Close the front of a 50 mm air cylinder at 0.69 MPa and guide its 19.94 mm chromed rod. Depths are from the barrel's front face.

The barrel has a counterbore 55 wide and 6.5 deep, then the 50 mm bore. A snap ring 1.5 thick sits in a groove from 2.4 to 4.0 and takes the outward push of about 1,130 N. A 3 mm air port enters the bore at 17 and must reach the piston freely. At the top of its stroke the piston's cushion can reach 31.

In front, the frame has a 35 mm hole, 9 mm deep, on the lift's axis; the cylinder must be centred by it. The bought bush is 20 × 23 × 20 mm, the rod seal an O-ring of 19.5 × 2.5, the bore seal one of 46.5 × 2. Two hundred covers a year.

Everything here is round and on one axis, so the cover is turned from 6061 bar.

A nose of 34.97 mm stands 3 mm out of the barrel and centres the cylinder in the frame. Behind it a 54.8 mm flange, 2.5 thick, lies between the snap ring and the counterbore's floor. A 49.94 mm land then fits the bore. Its groove, 46.8 mm across, squeezes the 2 mm cord by 20%.

From 12 to 30 mm the cover shrinks to a 36 mm neck. The port at 17 opens into the 7 mm gap round it, so air reaches the whole piston. The neck also houses 18 of the bush's 20 mm, and ends 1 mm short of the piston's cushion.

The rod's O-ring sits in the nose, in a 24.2 mm groove that squeezes it by 15%. Elsewhere the bore is 20.4 mm, so the rod touches only bush and seal.

The part in build123d (millimetres):

```python
"""Front cover."""

from build123d import *

edge = 0.5  # chamfer on turned edges and seats
slip = 0.03  # comes off a spigot's diameter
pilot_d = 35  # takes the nose of the cylinder's front cover
bore = 50
cover_flange_d, cover_flange_t, cover_sink = 55, 2.5, 4
cover_seat = cover_sink + cover_flange_t
cover_play, cover_neck_d, rod_way = 0.06, 36, 20.4
front_nose = 3
front_l = 30
cover_plug = 12
cover_groove_d = 46.8
cover_groove_w = 2.7
cover_groove_at = 8.1
rod_groove_d = 24.2
rod_groove_w = 3.3
rod_groove_at = -1.8
bush_d = 23
front_bush_l = 20


def half_section(outside, inside=()):
    """A turned piece: steps of (diameter, from, to) along Z, less the steps of its bore."""
    with BuildSketch(Plane.XZ) as section:
        for steps, mode in ((outside, Mode.ADD), (inside, Mode.SUBTRACT)):
            for d, start, end in steps:
                with Locations((0, min(start, end))):
                    Rectangle(d / 2, abs(end - start), align=Align.MIN, mode=mode)
    return section.sketch


def rims(builder, *wanted):
    """The round edges about Z at these (diameter, height)."""
    return [e for e in builder.edges().filter_by(GeomType.CIRCLE) for d, z in wanted if abs(e.radius - d / 2) < 1e-3 and (e.arc_center - Vector(0, 0, z)).length < 1e-3]


nose = [(pilot_d - slip, -front_nose, cover_sink)]
length = front_l
bush_l = front_bush_l
recess = ()

land_d, (nose_d, end, _) = bore - cover_play, nose[0]
outside = [*nose, (cover_flange_d - 0.2, cover_sink, cover_seat), (land_d, cover_seat, cover_plug), (cover_neck_d, cover_plug, length)]
inside = [*recess, (rod_way, end, length), (bush_d, length - bush_l, length), (rod_groove_d, rod_groove_at, rod_groove_at + rod_groove_w)]
with BuildPart() as part:
    revolve(half_section(outside, inside), Axis.Z)
    groove = cover_groove_at, cover_groove_at + cover_groove_w
    revolve(half_section([(bore, *groove)], [(cover_groove_d, *groove)]), Axis.Z, mode=Mode.SUBTRACT)
    chamfer(rims(part, (nose_d, end), (land_d, cover_plug), (cover_neck_d, length), (bush_d, length)), edge)

result = part.part
```
